In the over-centre latch of a clamp hoop, this part carries up to 400 N from the lever to a hook on the hoop's other half. Its datum is a 4 mm pin that turns in the lever, which is 12 mm thick and 9 mm wide there; a second 4 mm pin, parallel to the first and 36.2 mm from it, must drop behind a hook 4.4 mm thick, and both pins are held by the link, each by a knurl at one end, 2.5 mm long and 4.2 mm over its teeth. Between the two pins, 10 mm from the datum, the lever's pivot sits in a fork on the hoop, 12 mm thick and 10 mm wide, which the shut link must straddle. The latch works outdoors between -40 and +60 °C, is swung by a gloved finger, and is needed 20,000 times a year.

Since the lever, the fork and the hook all lie in the middle, the link has to pass on either side of them: two cheeks, with the pins pressed across.

They start 12.8 mm apart, which gives the lever 0.4 mm on each side, and close in slightly toward the hook with the mould's draft, which leaves the fork 0.2 mm on each side. A 3.5 mm wall beyond the second pin joins them. It keeps the cheeks from spreading, gives the finger an edge, and stands 3 mm clear of the pin.

After draft the cheeks are about 8.7 mm wide and at least 2.6 mm thick. At the first pin's holes the stress is 400 / (2 × 4.7 × 2.6) = 16 MPa, which glass-filled nylon bears for years. It is moulded in one shot, with a slide that draws out from between the cheeks at the open end.

The part in OpenSCAD (millimetres):

```openscad
// Link. Origin on the knee pin; the catch pin lies along x, and a wall beyond it joins the two cheeks.

$fn = 96;
eps = 0.01;

DRAFT = 0.6;

function polar(r, angle) = [r * cos(angle), r * sin(angle)];

HOOP_WALL = 3.5;
FORK = 6;
PLAY = 0.2;
LINK_H = 9;
LINK_R = 3;
LINK_DRAFT = 1;
HOOP_PIN = 4;
LEVER_R = 82;
LEVER_W = 9;
KNEE_ANGLE = 15.5;
KNEE = polar(LEVER_R, KNEE_ANGLE);
CATCH = polar(LEVER_R, -10);
LINK_L = norm(KNEE - CATCH);
LINK_GAP_END = LINK_L + 5;

module link_gap() {
    start = -LEVER_W / 2 - eps;
    h_start = FORK + 2 * PLAY + eps * tan(DRAFT);
    h_end = h_start - (LINK_GAP_END - start) * tan(DRAFT);
    rotate([90, 0, 0])
        linear_extrude(2 * LEVER_W, center = true)
            polygon([
                [start, -h_start],
                [LINK_GAP_END, -h_end],
                [LINK_GAP_END, h_end],
                [start, h_start]
            ]);
}

// widest at mid-height, drafted towards both ends
module outline() {
    hull()
        for (x = [-LEVER_W / 2 + LINK_R, LINK_GAP_END + HOOP_WALL - LINK_R],
             y = [-1, 1] * (LEVER_W / 2 - LINK_R),
             a = [0, 180])
            translate([x, y, 0])
                rotate([a, 0, 0])
                    cylinder(h = LINK_H, r1 = LINK_R, r2 = LINK_R - LINK_H * tan(LINK_DRAFT));
}

module pins() {
    for (x = [0, LINK_L])
        translate([x, 0, 0])
            cylinder(h = 2 * (LINK_H + eps), d = HOOP_PIN, center = true);
}

module link() {
    difference() {
        outline();
        link_gap();
        pins();
    }
}

link();
```
